- Task: keep grease in and water, grit and salt out of a ball joint on a car's stabilizer link, for life.
- Datum: ball centre, z along the stud.
- Housing end: groove 26.6 mm across from z 5.8 to 9.4, then a 28 mm rim to z 10.4.
- Stud end: recess 13.5 mm across, between a 16.2 mm collar at z 15.6 and a 16.5 mm flange at z 20.5, with a 3 mm radius up to the flange. The boot goes on over the flange.
- A ring of 0.9 mm wire, nearly two turns at 1 mm pitch, clamps each end and sinks 0.15 mm into the boot.
- Wanted squeeze on each bead: 10 to 30 percent.
- Motion: the stud tilts 22 degrees all round and spins freely.
- Room: 44 mm across. -30 to 70 C, lithium grease.
- 200,000 a year.

At full tilt the small end swings nearly 7 mm sideways, so the boot needs spare length. A bulge 39 mm across with a 1.2 mm wall folds on one side and opens on the other. The moulding seam brings it to 39.3 mm.

Chloroprene stands weather, salt and this grease. It also stretches: the small bore is 12.9 mm and has to pass the 16.5 mm flange, 28 percent.

Both beads are moulded 0.3 mm a side under their grooves. With the ring's 0.15 mm, the 2.2 mm large bead is squeezed 20 percent and the 1.65 mm small one 27. Under the last end of its ring the small bead thins toward the flange and reaches 32 percent, slightly over the wish. The large bead is also 0.5 mm wider than its groove, so it seals on the sides too.

A 0.8 mm lip at each end stops the ring from walking off. Compression moulding suits the thin wall, with the parting round the bulge, away from the sealing bores.

The part in CadQuery (millimetres):

```python
"""Boot."""

from math import cos, hypot, radians, sin, sqrt
import cadquery as cq

EDGE = 0.4  # radius of the lips' edges and of the roots
COLLAR_D = 16.2
FLANGE_D = 16.5
FLANGE_Z = 20.5
RECESS_D, RECESS_Z, ROOT_FILLET, FLANGE_FILLET = 13.5, 15.6, 1.5, 3  # the wide fillet lies where the stud bends most
FLOOR_FROM = RECESS_Z + sqrt(ROOT_FILLET**2 - (ROOT_FILLET - (COLLAR_D - RECESS_D) / 2)**2)
FLOOR_TO = FLANGE_Z - sqrt(FLANGE_FILLET**2 - (FLANGE_FILLET - (FLANGE_D - RECESS_D) / 2)**2)
SHOULDER_Z = 5.8
GROOVE_D, RIM_D, RIM_Z, FRONT_Z = 26.6, 28, 9.4, 10.4
BOOT_D, BULGE_Z, BULGE_R, CROWN_Z, SEAM_R = 39, 12.3, 2.6, 16.8, 0.15
BULGE_START, BULGE_SWEEP = -78, 148  # degrees
CUFF_D, CUFF_LIP_D, NOSE_D, NOSE_LIP_D, BOOT_LIP_T = 30.4, 32.6, 16.2, 18.6, 0.8
BOOT_WALL, SQUEEZE = 1.2, 0.3  # each bead is moulded this much a side under its groove
CUFF_SQUEEZE = 0.5  # the large bead is also this much wider than its groove


def tangent_arc(start, tangent, end):
    return cq.Edge.makeTangentArc(cq.Vector(*start), cq.Vector(*tangent), cq.Vector(*end))


def bulge_point(radius, angle):
    return (bulge[0] + radius * cos(radians(angle)), bulge[1] + radius * sin(radians(angle)))


def recess_line(sketch, radius):
    """Draws the boot's recess in the stud, from the collar's edge to the flange's."""
    return (
        sketch.segment((radius, FLOOR_FROM), (radius, FLOOR_TO))
        .edge(tangent_arc((radius, FLOOR_FROM), (0, -1), (COLLAR_D / 2, RECESS_Z)))
        .edge(tangent_arc((radius, FLOOR_TO), (0, 1), (FLANGE_D / 2, FLANGE_Z)))
    )


cuff_r = GROOVE_D / 2 - SQUEEZE
cuff_lip, nose_lip = (CUFF_LIP_D / 2, SHOULDER_Z + BOOT_LIP_T), (NOSE_LIP_D / 2, FLANGE_Z - BOOT_LIP_T)
bulge, bead_z = (BOOT_D / 2 - BULGE_R, BULGE_Z), RIM_Z + CUFF_SQUEEZE
inner_r = BULGE_R - BOOT_WALL
bulge_end = BULGE_START + BULGE_SWEEP
end_tangent = (-sin(radians(bulge_end)), cos(radians(bulge_end)))

# the crown's arc runs on from the bulge towards the nose and ends in a root radius
crown_start = bulge_point(BULGE_R, bulge_end)
dx, dz = NOSE_D / 2 - crown_start[0], CROWN_Z - crown_start[1]
crown_r = -hypot(dx, dz)**2 / (2 * (dx * cos(radians(bulge_end)) + dz * sin(radians(bulge_end))))
crown_x, crown_z = bulge_point(BULGE_R - crown_r, bulge_end)
root_x = NOSE_D / 2 + EDGE
root_z = crown_z + sqrt((crown_r + EDGE)**2 - (root_x - crown_x)**2)
root_share = crown_r / (crown_r + EDGE)
crown_end = (crown_x + (root_x - crown_x) * root_share, crown_z + (root_z - crown_z) * root_share)

wall = (
    cq.Sketch()
    .arc(bulge, BULGE_R, BULGE_START, BULGE_SWEEP)
    .arc(bulge, inner_r, BULGE_START, BULGE_SWEEP)
    .edge(tangent_arc(crown_start, end_tangent, crown_end))
    .edge(tangent_arc((NOSE_D / 2, root_z), (0, -1), crown_end))
    .edge(tangent_arc(bulge_point(inner_r, bulge_end), end_tangent, (COLLAR_D / 2, RECESS_Z)))
    .segment(bulge_point(BULGE_R, BULGE_START), (CUFF_D / 2, RIM_Z))
    .segment((CUFF_D / 2, cuff_lip[1]))
    .segment(cuff_lip)
    .segment((CUFF_LIP_D / 2, SHOULDER_Z))
    .segment((cuff_r, SHOULDER_Z))
    .segment((cuff_r, bead_z))
    .segment((RIM_D / 2, bead_z))
    .segment((RIM_D / 2, FRONT_Z))
    .segment(bulge_point(inner_r, BULGE_START))
    .segment((NOSE_D / 2, root_z), (NOSE_D / 2, nose_lip[1]))
    .segment(nose_lip)
    .segment((NOSE_LIP_D / 2, FLANGE_Z))
    .segment((FLANGE_D / 2, FLANGE_Z))
)
near = cq.NearestToPointSelector
wall = (
    recess_line(wall, RECESS_D / 2 - SQUEEZE)
    .assemble()
    .vertices(near(cuff_lip) + near(nose_lip) + near((NOSE_D / 2, nose_lip[1])) + near((CUFF_D / 2, RIM_Z)))
    .fillet(EDGE)
    .reset()
)
boot = cq.Workplane("XZ").placeSketch(wall).revolve(360, (0, 0, 0), (0, 1, 0))

# seam at the mould's parting
seam = cq.Workplane("XZ").moveTo(BOOT_D / 2, BULGE_Z).circle(SEAM_R).revolve(360, (0, 0, 0), (0, 1, 0))

result = boot.union(seam)
```
